A gear train in the elbow of a welding robot runs in grease. This cover closes its case from behind and bears one end of a gear shaft. Datum: the main gear's axis, at the case's rear face.

- Case outline: a disc 246 mm across, with an ear that tapers from 120 mm wide at x = 20 to 108 mm at its end, x = 192, its middle at y = 31.5.
- Openings in the case: 216 mm across on the axis, and 94 mm across at (111, 26).
- A ball bearing, 32 mm across, stands 7.5 mm out of the case at (78.9, 18.2). It must be free to float 0.5 mm endways, and loads its seat with 180 N at peak.
- A fixed cable tube passes on the axis: a 51.9 mm spigot with its own O-ring, and a 76 mm flange outside with four M4 screws on a 66 mm circle.
- No grease may leak; fresh grease must go in.
- 400 a year.

The bearing seat sets the thickness. It is 8 mm deep, for 7.5 mm of bearing and 0.5 mm of float, with 1 mm of relief behind the inner ring. A 12 mm plate leaves 3 mm of floor. At 180 N, 6061-T6 aluminium is ample, and milling from plate needs no pattern.

Two 6 mm dowels place the cover, since the gear mesh depends on where the bearing sits. Nine M6 screws hold it, seven round the disc and two at the ear.

A 1.5 mm O-ring lies in a groove 2 mm wide and 1.15 mm deep that follows both openings just outside their edges, inside all the screws. The cable tube's spigot enters a 52 mm bore. Its four M4 threads are blind, so no grease follows them. An M6 thread takes the grease nipple. Both faces have 0.5 mm chamfers, where hands meet the edge.

CAD program (FreeCAD, mm):

```python
"""Gear cover. The origin is on the main gear's axis, 60 mm ahead of the case's rear face: the cover lies from z = -60, at the case, to z = -72, outside. Seen from outside with y up, x runs to the left."""

import math
import FreeCAD as App
import Part
from FreeCAD import Vector


def polar(radius, angle, at=(0, 0)):
    return (at[0] + radius * math.cos(math.radians(angle)), at[1] + radius * math.sin(math.radians(angle)))


PITCH = {4: 0.7}
TAP_DRILL = {4: 3.3}
CLEARANCE = {6: 6.6}
DRILL_POINT = 140
RING_FLOAT = 0.5
DRAFT = 2
EDGE_CHAMFER = 0.5
GREASE_THREAD = 6  # DIN 71412 nipples and their drain plugs
BEARING_6002_OUTSIDE = 32
GROOVE_WIDTH = 2
GROOVE_DEPTH = 1.15
GROOVE_CORNER = 8
J4_PINION_TEETH, J4_IDLER_TEETH, J4_WHEEL_TEETH = 33, 85, 77  # module 1
J4_MOTOR_ANGLE = 13
GEAR_CASE_REAR = -60
J4_IDLER_RADIUS = (J4_WHEEL_TEETH + J4_IDLER_TEETH) / 2
J4_IDLER_AT = polar(J4_IDLER_RADIUS, J4_MOTOR_ANGLE)
J4_MOTOR_AT = polar(J4_IDLER_RADIUS + (J4_IDLER_TEETH + J4_PINION_TEETH) / 2, J4_MOTOR_ANGLE)
GEAR_CASE_D, GEAR_ROOM_D, MOTOR_EAR, PINION_ROOM_D, PINION_ROOM_AT = 246, 216, 112, 94, polar(114, J4_MOTOR_ANGLE)
IDLER_BEARING_END = -67.5
BEARING_RELIEF = 26
J4_TUBE_BOLTS = [polar(66 / 2, 45 + 90 * k) for k in range(4)]
J4_TUBE_LAND = 52
LID_THICKNESS = 12
LID_BACK = GEAR_CASE_REAR - LID_THICKNESS
LID_BOLTS = [polar(116, a) for a in (50, 95, 140, 185, 230, 275, 335)] + [polar(64, a, J4_MOTOR_AT) for a in (-45, 45)]
LID_DOWELS = [polar(116, 72), polar(116, 208)]
LID_DOWEL_D = 6.03
LID_GREASE_AT = (-20, 84)


def round_body(outline, at=(0, 0)):
    """A solid about z, from (diameter, z) corners."""
    corners = [(0, outline[0][1])] + outline
    if outline[-1][0] > 0:
        corners.append((0, outline[-1][1]))
    points = [Vector(d / 2, 0, z) for d, z in corners]
    body = Part.Face(Part.makePolygon(points + points[:1])).revolve(Vector(0, 0, 0), Vector(0, 0, 1), 360)
    return body.translated(Vector(at[0], at[1], 0))


def through_hole(d, at):
    return Part.makeCylinder(d / 2, LID_THICKNESS + 2, Vector(at[0], at[1], LID_BACK - 1))


def groove_body(out):
    """What lies within the middle line of the O-ring groove, or within a line that runs so far outside it."""
    r1, r2 = GEAR_ROOM_D / 2 + 2.4, PINION_ROOM_D / 2 + 2.4
    a, b = r1 + GROOVE_CORNER, r2 + GROOVE_CORNER
    d = math.hypot(*PINION_ROOM_AT)
    x = (a**2 - b**2 + d**2) / (2 * d)
    y = math.sqrt(a**2 - x**2)
    pinion = Vector(d, 0, 0)

    # upper corner, with the pinion room along x
    centre = Vector(x, y, 0)
    start = centre * ((r1 + out) / a)
    end = pinion + (centre - pinion) * ((r2 + out) / b)
    inward = (start + end) * 0.5 - centre
    middle = centre + inward * ((GROOVE_CORNER - out) / inward.Length)

    def below(p):
        return Vector(p.x, -p.y, 0)

    wire = Part.Wire([
        Part.Arc(start, Vector(-r1 - out, 0, 0), below(start)).toShape(),
        Part.Arc(below(start), below(middle), below(end)).toShape(),
        Part.Arc(below(end), Vector(d + r2 + out, 0, 0), end).toShape(),
        Part.Arc(end, middle, start).toShape(),
    ])
    body = Part.Face(wire).extrude(Vector(0, 0, GROOVE_DEPTH))
    body.Placement = App.Placement(Vector(0, 0, GEAR_CASE_REAR - GROOVE_DEPTH), App.Rotation(Vector(0, 0, 1), J4_MOTOR_ANGLE))
    return body


def gear_case_body():
    """The outline of J4's gear case: round about the wheel, with a square ear for the motor."""
    length = MOTOR_EAR + 60
    rear = (MOTOR_EAR + 8) / 2
    front = rear - length * math.tan(math.radians(DRAFT))
    x, y = J4_MOTOR_AT[0] - 30, J4_MOTOR_AT[1]
    points = [
        Vector(x - length / 2, y - rear, LID_BACK),
        Vector(x + length / 2, y - front, LID_BACK),
        Vector(x + length / 2, y + front, LID_BACK),
        Vector(x - length / 2, y + rear, LID_BACK),
    ]
    ear = Part.Face(Part.makePolygon(points + points[:1])).extrude(Vector(0, 0, LID_THICKNESS))
    case = Part.makeCylinder(GEAR_CASE_D / 2, LID_THICKNESS, Vector(0, 0, LID_BACK)).fuse(ear).removeSplitter()

    upright = [e for e in case.Edges if e.BoundBox.ZLength > LID_THICKNESS / 2]
    case = case.makeFillet(14, [e for e in upright if e.CenterOfMass.x > GEAR_CASE_D / 2])
    upright = [e for e in case.Edges if e.BoundBox.ZLength > LID_THICKNESS / 2]
    return case.makeFillet(20, [
        e for e in upright
        if abs(math.hypot(e.CenterOfMass.x, e.CenterOfMass.y) - GEAR_CASE_D / 2) < 0.01 and e.CenterOfMass.x > 0
    ])


cover = gear_case_body()
cover = cover.makeChamfer(EDGE_CHAMFER, [e for e in cover.Edges if e.BoundBox.ZLength < 0.01])

# idler bearing seat and its relief
seat_floor = IDLER_BEARING_END - RING_FLOAT
cover = cover.cut(round_body([
    (BEARING_6002_OUTSIDE + 1, GEAR_CASE_REAR),
    (BEARING_6002_OUTSIDE, GEAR_CASE_REAR - 0.5),
    (BEARING_6002_OUTSIDE, seat_floor),
    (BEARING_RELIEF, seat_floor),
    (BEARING_RELIEF, seat_floor - 1),
], J4_IDLER_AT))

# opening for the tube
cover = cover.cut(round_body([
    (J4_TUBE_LAND + 2, LID_BACK),
    (J4_TUBE_LAND, LID_BACK + 1),
    (J4_TUBE_LAND, GEAR_CASE_REAR + 0.5),
]))

# tapped holes for the tube
thread_end = LID_BACK + 8.2
drill_end = thread_end + 2 * PITCH[4]
core = TAP_DRILL[4]
tube_hole = [
    (4, LID_BACK),
    (4, thread_end),
    (core, thread_end),
    (core, drill_end),
    (0, drill_end + core / 2 / math.tan(math.radians(DRILL_POINT / 2))),
]
for at in J4_TUBE_BOLTS:
    cover = cover.cut(round_body(tube_hole, at))

# O-ring groove
cover = cover.cut(groove_body(GROOVE_WIDTH / 2).cut(groove_body(-GROOVE_WIDTH / 2)))

# bolt, dowel and grease holes
for at in LID_BOLTS:
    cover = cover.cut(through_hole(CLEARANCE[6], at))
for at in LID_DOWELS:
    cover = cover.cut(through_hole(LID_DOWEL_D, at))
cover = cover.cut(through_hole(GREASE_THREAD, LID_GREASE_AT))

result = cover
Part.show(result)
```
